Two gear trains that swing a toy dog's legs share an open plastic case, 16.5 mm deep, and need a lid that steadies their pins and clutches. Positions are in mm forward and up from the shoulder shaft; heights are from the case's rim. The hip shaft is at (-91, -3). On each shaft a 16 mm clutch disc turns, from 1.5 below the rim to 2.5 above, and rises 1 mm as it slips. Steel pins of 2 mm stand 1.75 above the rim at (-1.3, 15.3), (-13.8, 11.5), (-26.2, 15.3), (-91.5, 12.4), (-78.6, 11.7) and (-66.1, 15.3); in each train their gears end 0.5, 5.5 and 8.5 below it. Bosses for 2.6 mm tapping screws stand at (-46.2, 20), (-10, -12.7), (-70, 0.9), (11.8, 10.8) and (-104.6, 5.7). The case has a 2.5 mm locating hole at (-15.4, 25.6) and a slot pointing at it from (-106.9, -2). The last gears' teeth push with 41 N. Yearly need: 100,000.

Six pins must find their holes in one push, by hand, and then stay upright under tooth load. The cover is one ABS moulding, a 1.5 mm plate that follows the gear chamber's outline.

Bosses reach down to 0.2 mm above each gear, so the longer free pins are held over about 6.5 and 9.5 mm. These bosses catch their pins first. Two moulded dowels, 2.4 mm across and 3.5 mm long, enter next and bring the short holes over the last pins. All the pin holes have chamfered mouths.

At their tips the pins have 0.12 mm of room across. The hind train lies up to 77 mm from the first dowel, where a shrinkage difference of only 0.08% would use up the 0.06 mm on one side. Its holes are therefore slots, 0.3 mm longer than wide, except the last pin's. That pin's gear stands almost straight above the hip shaft, so the 41 N would push along a slot, and the pin could lean 0.21 mm at its tip before the cover held it, against 0.06 mm in a round hole. So this one hole is round, 2.12 mm at the pin's tip. Its core stands in an insert of its own, which gets its final place once trial mouldings of both case and cover have been measured. That corrects the steady part of the shrinkage difference; what varies from batch to batch must stay within 0.08%.

Each clutch disc runs directly in a 16.15 mm bore. A rim round the bore stands 1.2 mm above the plate, so that the disc stays guided as it slips. Five screws hold the cover.

CAD program (build123d, mm):

```python
"""Leg gear cover. X is forward and Y up, with the shoulder shaft at (2, 76.5); Z is the height above the case's floor, so the case's rim is at 16.5."""

import math
from collections import namedtuple
from build123d import *

DRAFT = 0.6
LEAD_IN = 0.4
CLEAR_D = 2.9
BOSS_D = 5.2
PIN_D = 2.0
SHOULDER, HIP = (2, 76.5), (-89, 73.5)
Teeth = namedtuple("Teeth", "module count shift")
PINION = Teeth(0.5, 10, 0.35)
LEG_WHEEL = Teeth(0.5, 42, -0.35)
LEG_PINION, LEG_OUTPUT = Teeth(0.7, 9, 0.45), Teeth(0.7, 35, -0.45)
GEAR_PLAY = 0.15
LEG_MESHES = ((LEG_OUTPUT, LEG_PINION), *[(LEG_WHEEL, PINION)] * 3)
GEAR_L = 7.5
GEAR_STEP = 3
END_PLAY = 0.5
OUTPUT_Z = (10, 16)
CASE_WALL, TIP_ROOM, PIN_BOSS_D, PIN_FOOT, DOWEL = 1.5, 0.75, 4, -1.75, (2.4, 3.5)
PIN_PLAY, SHRINK_SLOT = 0.12, 0.3  # room of a gear pin in the cover; how much longer than wide a slot is
CLUTCH_D = 16


def polar(r, angle, centre=(0, 0)):
    return centre[0] + r * math.cos(math.radians(angle)), centre[1] + r * math.sin(math.radians(angle))


def train(meshes, output, *headings):
    """Centres of a gear train from its output back to its motor."""
    centres = [output]
    for (wheel, pinion), heading in zip(meshes, headings):
        centres.append(polar(wheel.module * (wheel.count + pinion.count) / 2, heading, centres[-1]))
    return tuple(centres)


Gearbox = namedtuple("Gearbox", "meshes trains deep motor_turn screws dowels ears")
FORE_TRAIN, HIND_TRAIN = train(LEG_MESHES, SHOULDER, 95, 197, 163, 219), train(LEG_MESHES, HIP, 92, -3, 16, -39)
LEG_BOX = Gearbox(LEG_MESHES, (FORE_TRAIN, HIND_TRAIN), OUTPUT_Z[1] + END_PLAY, 90, screws=((-44.2, 96.5), (-8, 63.8), (-68, 77.4), (13.8, 87.3), (-102.6, 82.2)),
                  dowels=((-13.4, 102.1), (-104.9, 74.5)), ears=((13.7, 62.9), (-106, 66.5)))


def peg(at, d, tip, root, draft=DRAFT):
    """A round boss or core pin along Z: d across at its tip, and wider toward its root."""
    base = Plane((*at, tip), x_dir=(1, 0, 0), z_dir=(0, 0, root - tip))
    grow = abs(root - tip) * math.tan(math.radians(draft))
    return Solid.make_cone(d / 2, d / 2 + grow, abs(root - tip), base) if draft else Solid.make_cylinder(d / 2, abs(root - tip), base)


def lead_in(at, d, mouth, way, size=LEAD_IN):
    """The chamfer of a bore that runs from its mouth along Z (way 1) or against it (-1)."""
    return Solid.make_cone(d / 2 + size, d / 2 - 0.1, size + 0.1, Plane((*at, mouth), x_dir=(1, 0, 0), z_dir=(0, 0, way)))


def block(x, y, tip, root, draft=DRAFT):
    """A rib or pocket along Z over the spans x and y at its tip, and wider toward its root."""
    grow = abs(root - tip) * math.tan(math.radians(draft))
    if not draft:
        return Solid.make_box(abs(x[1] - x[0]), abs(y[1] - y[0]), abs(root - tip), Plane((min(x), min(y), min(tip, root))))
    frame = lambda z, g: Wire.make_polygon([(min(x) - g, min(y) - g, z), (max(x) + g, min(y) - g, z), (max(x) + g, max(y) + g, z), (min(x) - g, max(y) + g, z)])
    return Solid.make_loft([frame(tip, 0), frame(root, grow)], ruled=True)


def slot_peg(at, d, run, turn, tip, root, draft=DRAFT):
    """A core pin that is longer by run in the direction turn; without a run it is round."""
    if not run:
        return peg(at, d, tip, root, draft)
    with BuildPart() as pin:
        with BuildSketch(Plane((*at, root), x_dir=(*polar(1, turn), 0), z_dir=(0, 0, tip - root))):
            SlotCenterToCenter(run, d + 2 * abs(root - tip) * math.tan(math.radians(draft)))
        extrude(amount=abs(root - tip), taper=draft)
    return pin.solid()


def turned(*profile):
    """A body of revolution about Z, from (radius, z) corners."""
    return Solid.revolve(Face(Wire.make_polygon([(r, 0, z) for r, z in profile])), 360, Axis.Z)


def tip_r(teeth):
    return teeth.module * (teeth.count / 2 + teeth.shift + (0.95 if teeth.shift > 0 else 1))


def gear_level(k):
    """The underside of the k-th gear from the output."""
    return END_PLAY + (3 - k) * GEAR_STEP


def chamber(box, grow, tip, root, draft=0.8):
    """The room that the gears sweep, and so much more."""
    radii = (*(tip_r(wheel) for wheel, _ in box.meshes), tip_r(PINION) + 1)
    solids = [peg(at, 2 * (r + TIP_ROOM + grow), tip, root, draft) for gears in box.trains for at, r in zip(gears, radii)]
    if box is LEG_BOX:
        solids.append(block((HIND_TRAIN[3][0], FORE_TRAIN[3][0]), (FORE_TRAIN[4][1] - 3 - grow, box.screws[0][1] + 0.5 + grow), tip, root, draft))
    return solids


box = LEG_BOX
bore = CLUTCH_D
feet = []

inside, top, (dowel_d, dowel_l) = box.deep, box.deep + CASE_WALL, DOWEL
r = dowel_d / 2
with BuildPart() as cover:
    add(chamber(box, CASE_WALL, top, inside, 0) + [peg(at, BOSS_D + 1, top, inside, 0) for at in box.screws] + [peg(at, BOSS_D, top, inside, 0) for at in box.dowels] + feet)
    add([Pos(*at, inside) * turned((0, 0), (r, 0), (r - 0.04, LEAD_IN - dowel_l), (r - 0.04 - LEAD_IN, -dowel_l), (0, -dowel_l)) for at in box.dowels])
    for gears, slot in zip(box.trains, (0, SHRINK_SLOT)):
        for k in (1, 2, 3):
            run = slot if k > 1 else 0  # the last gear would push its pin along a slot; the hind one's round core stands in an insert of its own
            mouth = (gear_level(k) + GEAR_L if k > 1 else inside - END_PLAY) + 0.2
            add([peg(gears[k], PIN_BOSS_D + 0.4 + run, mouth, top - 0.5), peg(gears[k], PIN_BOSS_D + 0.4 + run, top + 1.5, top - 0.5)])
            add([slot_peg(gears[k], PIN_D + PIN_PLAY, run, 0, inside - PIN_FOOT + 0.1, mouth), slot_peg(gears[k], PIN_D, run, 0, mouth + LEAD_IN + 0.1, mouth, 45)], mode=Mode.SUBTRACT)
        add(peg(gears[0], bore + 2.6, top + 1.2, top - 0.5))
        add([peg(gears[0], bore + GEAR_PLAY, inside - 1, top + 2, 0), lead_in(gears[0], bore + GEAR_PLAY, inside, 1, 0.3)], mode=Mode.SUBTRACT)
    add([peg(at, CLEAR_D, inside - 1, top + 1, 0) for at in box.screws], mode=Mode.SUBTRACT)

result = cover.part
```
